Each rear caster of a low robot swivels up through a hole in the chassis floor, and this part holds it there. Datum: the swivel axis and the top of the floor plate.

- Caster plate: 100 across the robot × 80 along it, upper face at height 65, four M8 on 80 × 60.
- The floor hole is 138 in diameter.
- The turning wheels sweep a radius of 65, up to height 40.
- Load: up to 5.4 kN upward, up to 20 off the axis as the caster trails.
- A 12 mm rocker arm comes down on top of this part as its end stop, 37 to 49 outboard of the axis.
- A cross rib of the chassis passes over it, 42 to 50 ahead of the axis, and is joined to it.
- The caster is changed from below.

Quantity: 800 a year.

The wheels need a free circle below and the caster a stiff plate above, which makes a U turned upside down. One strip of 8 mm S235, laser-cut and bent twice at an inside radius of 10, gives it without a weld in the loaded corners.

The legs stand 142 apart inside, 6 clear of the sweeping wheels and just outside the floor hole, where they are welded down. The width of 102 covers the caster plate and reaches 51 outboard, so the rocker's arm lands on it fully.

With the load 20 off the axis one leg takes 5,400 × 95/150 = 3,420 N. At the bolt row, 45 from the leg's middle, two 8 mm holes leave 86 of width: 3,420 × 45 / 917 = 168 MPa, under the yield of S235. The M8 threads are cut in the bridge itself after welding, so the caster unbolts from below with no nuts to hold.

The model, in build123d:

```python
"""Caster bridge. x runs along the robot, toward its rear."""

from build123d import *

CLEARANCE = 30
BASE_T = 5
DECK = CLEARANCE + BASE_T
CASTER_H = 100
CASTER_HOLES = (80, 60)
PAD_T = 8
BRIDGE_W = 102
BRIDGE_SPAN = 142
BRIDGE_BEND_R = 10
SIDES = (1, -1)
TOP = (Align.CENTER, Align.CENTER, Align.MAX)
CUT = Mode.SUBTRACT


def four(size, at=(0, 0)):
    return [(at[0] + sx * size[0] / 2, at[1] + sy * size[1] / 2) for sx in SIDES for sy in SIDES]


def spots(place, points, z=0, flip=False):
    """Places for screws at points of a piece that stands at place."""
    return [place * Location((x, y, z), (180 * flip, 0, 0)) for x, y in points]


HERE = Location()


def bore(d, depth, places, lead_in=0):
    """Holes that run down the z of each place, in the part at hand."""
    with Locations(*places):
        Cylinder(d / 2, depth, align=TOP, mode=CUT)
        if lead_in:
            Cone(d / 2, d / 2 + lead_in, lead_in, align=TOP, mode=CUT)


def folded(line, thickness, radius, width):
    """A strip, width wide along y, bent along its middle line of (x, z) corners; radius is the inside one."""
    with BuildPart() as strip:
        with BuildSketch(Plane.XZ):
            with BuildLine():
                FilletPolyline(*line, radius=radius + thickness / 2)
            trace(line_width=thickness)
        extrude(amount=width / 2, both=True)
    return strip.part


x, top = (BRIDGE_SPAN + PAD_T) / 2, CASTER_H - DECK
with BuildPart() as bridge:
    add(folded([(-x, 0), (-x, top + PAD_T / 2), (x, top + PAD_T / 2), (x, 0)], PAD_T, BRIDGE_BEND_R, BRIDGE_W))
    bore(8, PAD_T, spots(HERE, four(CASTER_HOLES[::-1]), top + PAD_T))

result = bridge.part
```
